- What it does: carries one end of a concrete screed head, slides through a hydraulic cylinder, and holds a laser receiver's mast on top.
- Heights from its lower end:
  - 24 mm: 20 mm cross pin to the head, pointing fore and aft, inside a block of 44.1 mm bore that reaches up to 52 mm
  - 592 to 627 mm: steel piston of 45.1 mm bore, fixed for good
  - 1,272 mm: top, where a 32.6 mm mast spigot enters 80 mm deep, held by an M6 set screw 40 mm down
- Two glands with seals for a 45 mm rod. The narrowest lip is 44.2 mm across when free. They are pushed on over the ends.
- Side load 1,250 N at the head, up to 635 mm below the lower gland.
- Wet concrete and grit.
- Two per machine, 300 a year.

Bending decides the section: 1,250 N × 635 mm = 794 N m. A drawn S355 tube of 45 by 33 mm has a modulus of 6,360 mm³, so it sees 125 MPa. A solid bar would be stronger but weighs 15.9 kg against 7.3, and the bore is wanted anyway for the mast's spigot.

The tube is cut to 1,272 mm, chamfered and drilled. Both ends are necked to 44 mm for 54 mm, with a 4 mm ramp up to full size. A seal pushed on thus passes the edges of the pin and screw holes without touching them, then climbs gently. The lower neck also fits the head's block.

Welding on the piston would spoil a finished surface, so the rod is ground and chromed afterwards. The chrome resists grit and rust where the seals run.

CAD program (OpenSCAD, mm):

```openscad
// Post rod.

$fn = 96;

FOOT_PIN_D = 20;
ROD_D = 45;
ROD_BORE = 33;
// both ends: the seals pass the cross holes clear, and climb a ramp
ROD_NECK = 44;
NECK_L = 54;
NECK_RAMP = 4;
ROD_Z = [368, 1640];
SPIGOT_L = 80;
FOOT_Z = 392;

ROD_L = ROD_Z[1] - ROD_Z[0];
MAST_SCREW_Z = ROD_L - SPIGOT_L / 2;
ROD_END = [
    [ROD_NECK - 2, 0],
    [ROD_NECK, 1],
    [ROD_NECK, NECK_L],
    [ROD_D, NECK_L + NECK_RAMP]
];

// A body of revolution about Z, through corners [diameter, z].
module turned(corners) {
    rotate_extrude()
        polygon([for (c = corners) [c[0] / 2, c[1]]]);
}

difference() {
    turned(concat(
        [[ROD_BORE, 0]],
        ROD_END,
        [for (i = [len(ROD_END) - 1 : -1 : 0]) [ROD_END[i][0], ROD_L - ROD_END[i][1]]],
        [[ROD_BORE, ROD_L]]
    ));

    // foot pin, through both walls
    translate([0, 0, FOOT_Z - ROD_Z[0]])
        rotate([0, 90, 0])
            cylinder(d = FOOT_PIN_D, h = 120, center = true);

    // mast screw, through the +X wall only
    translate([0, 0, MAST_SCREW_Z])
        rotate([0, 90, 0])
            cylinder(d = 6, h = ROD_D);
}
```
